Dirty air passes from a floating brush deck into a dust bin that the user lifts out. This link has to carry it across the moving gap.

Datum: the rear end of the deck's duct, on the duct's centre.

- Duct: 56 x 12 mm inside, corners 3 mm; about 60 x 16 mm outside at its end, and accessible for the last 3.5 mm.
- Bin: a nearly upright flat wall 9.9 mm behind the datum, with an opening of 56 x 12 mm. The flat ends 8.9 mm below the centre; a 1.2 mm chamfer leads from there to the bin's underside, 10.1 mm below the centre. The bin slides down past the link's end.
- The deck hinges 20.5 mm below the datum. Rising 7 degrees, it brings the duct nearer the bin by 2.5 mm at its centre and 3.5 mm at its top. It sinks 2 degrees when the robot is picked up; no seal is needed then.
- Suction of 6 kPa inside; dust and hair.
- Room: 11.5 mm below the centre, 14 mm above, 44 mm to either side.
- 200,000 a year.

The link must give up to 3.5 mm without lifting the bin or holding the deck up, so it is a thin EPDM fold, compression moulded with a wall of 1 mm, and 0.75 mm where it slopes most.

Its front sleeve is a little smaller than the duct and stretches over the last 3.5 mm. It is glued there, as 0.2 mm of stretch would not hold it. Behind it the wall swells outward, then draws in, then flares again. When the deck rises, this single wave folds up. With the deck level, its widest point is 2.3 mm inside the room below; at 7 degrees that is 1.8 mm, less what the fold bulges.

The flared mouth is 62.4 x 14 mm inside, from 6.3 mm below the centre to 7.7 mm above, so it still surrounds the bin's opening while the deck tilts: by 0.3 mm at the bottom with the deck level, and by 0.2 mm at the top with the deck up. It reaches 10.35 mm, about 0.45 mm past the bin's wall: enough to touch all round, little enough for the bin to slide past.

The bin's chamfer sets the mouth's height. A mouth 18.4 mm high, centred on the duct, would not seal along the bottom. Its lower lip would lie 9.2 to 10.2 mm below the centre, on the chamfer, and press by only 0.06 mm; when the deck rises, it would drop another 1.3 mm and slip under the bin. This lip ends 7.3 mm below the centre, and 8.66 mm with the deck up, only 0.24 mm short of the flat wall's end. The wave before it draws in to the duct's own 56 x 12 mm, so that the lip still flares, by 0.3 mm along the bottom. Whether it still seals there when pressing spreads it, and whether so small a wave folds by 3.5 mm, is to be tested on the first mouldings.

Suction pulls the wall inward. Over a 9 mm strip, 6 kPa bends it with about 0.65 MPa where it is thinnest. How far it gives is to be tested.

The part in build123d (millimetres):

```python
"""Bellows. z runs rearward from the end of the duct."""

from build123d import *

THIN = 2.0
DUCT_HALF, DUCT_Z, DUCT_END = 28, (32, 44), 17
BIN_Y = (26.5, 82.2)


def poly(points, r=0):
    area = sum(a[0] * b[1] - b[0] * a[1] for a, b in zip(points, [*points[1:], points[0]]))
    with BuildSketch() as s:
        Polygon(*(points if area > 0 else points[::-1]), align=None)
        if r:
            fillet(s.vertices(), r)
    return s.sketch


def rect(x0, x1, y0, y1, r=0):
    return poly([(x0, y0), (x1, y0), (x1, y1), (x0, y1)], r)


def duct(grow=0):
    return rect(-DUCT_HALF - grow, DUCT_HALF + grow, DUCT_Z[0] - grow, DUCT_Z[1] + grow, 3 + grow)


def mouth(grow=0):
    """Round the bin's opening, and set high to keep the lower lip off the bin's chamfer."""
    return rect(-DUCT_HALF - 3.2 - grow, DUCT_HALF + 3.2 + grow, DUCT_Z[0] - 0.3 - grow, DUCT_Z[1] + 1.7 + grow, 5 + grow)


end, wall = BIN_Y[0] + 0.85 - DUCT_END, 1
steps = [(-3.5, duct, THIN - 0.1), (1, duct, THIN - 0.1), (3.5, duct, 2.2), (6, duct, 0), (end, mouth, 0)]
ring = lambda more: [(Pos(0, -sum(DUCT_Z) / 2, z) * outline(grow + more)).face().outer_wire() for z, outline, grow in steps]
with BuildPart() as p:
    add(Solid.make_loft(ring(wall), True))
    add(Solid.make_loft(ring(0), True), mode=Mode.SUBTRACT)

result = p.part
```
